A robot body has a base plate and a top flange held apart by a rear spine and two front posts. This note covers the front post; we need 300 a year.

Take the base's top face as zero. The flange's underside is at 403.5 mm. Each plate has a 12 mm socket, 2.2 mm deep, on the post's axis. An M6 screw comes through each plate and reaches 12.7 mm past the post's end at the base, 13.2 mm at the flange, if the post enters each socket by 2 mm.

When the lift drives against its top stop, the plates are pulled apart. Assume one post takes it all: 1.1 kN. It must also set the plates parallel. Keep inside a 30 mm circle, as a moving carriage and the outer skin pass on either side. Dry indoor air.

The length between shoulders matters most, since it sets the plates parallel: 403.5 mm. Drawn 6061 bar of 16 mm diameter needs no turning along its length, only at its ends.

Each end has a pilot of 11.97 mm diameter, 2 mm long. It centres in the 12 mm socket and stops 0.2 mm short of the bottom, so the shoulder always seats first. An M6 thread 15 mm deep takes either screw without bottoming.

The weakest section is the pilot round the thread: π/4 × (11.97² − 6²) = 84 mm². At 1.1 kN it sees 13 MPa, far below what 6061-T6 bears. The diameter is therefore set by the shoulder, which leaves a 1.6 mm wide seating ring round the socket, inside its 0.4 mm chamfer. Both ends are alike, so the post cannot be fitted upside down.

The part in OpenSCAD (millimetres):

```openscad
// Pillar.

$fn = 96;

PITCH = 1; // M6
FIT = 0.03;
EDGE = 0.4;
LEAD_IN = 0.5;
FLANGE_Z = 422;
BASE_T = 11.5;
FLANGE_STEP = 7;
FRAME_TOP = FLANGE_Z - FLANGE_STEP;
FRAME_H = FRAME_TOP - BASE_T;
PILLAR_D = 16;
PILLAR_PILOT = [12, 2];
PILLAR_THREAD = 15;
eps = 0.01;

function toward(from, to, distance) = from + distance * (to - from) / norm(to - from);

// The section of a turned piece, from corners [diameter, z] or [diameter, z, chamfer].
module half_section(corners) {
    n = len(corners);
    points = [for (c = corners) [c[0] / 2, c[1]]];
    polygon([
        for (i = [0 : n - 1])
            each len(corners[i]) == 3
                ? [toward(points[i], points[(i + n - 1) % n], corners[i][2]),
                   toward(points[i], points[(i + 1) % n], corners[i][2])]
                : [points[i]]
    ]);
}

module drilled(d, depth) {
    translate([0, 0, -depth])
        cylinder(d = d, h = depth + eps);
}

module tapped(size, depth) {
    drilled(size, depth);
    drilled(size - PITCH, depth + 2 * PITCH);
}

pilot_d = PILLAR_PILOT[0];
pilot_h = PILLAR_PILOT[1];

difference() {
    rotate_extrude()
        half_section([
            [0, -pilot_h],
            [pilot_d - FIT, -pilot_h, LEAD_IN],
            [pilot_d - FIT, 0],
            [PILLAR_D, 0, EDGE],
            [PILLAR_D, FRAME_H, EDGE],
            [pilot_d - FIT, FRAME_H],
            [pilot_d - FIT, FRAME_H + pilot_h, LEAD_IN],
            [0, FRAME_H + pilot_h]
        ]);

    translate([0, 0, -pilot_h])
        rotate([180, 0, 0])
            tapped(6, PILLAR_THREAD);
    translate([0, 0, FRAME_H + pilot_h])
        tapped(6, PILLAR_THREAD);
}
```
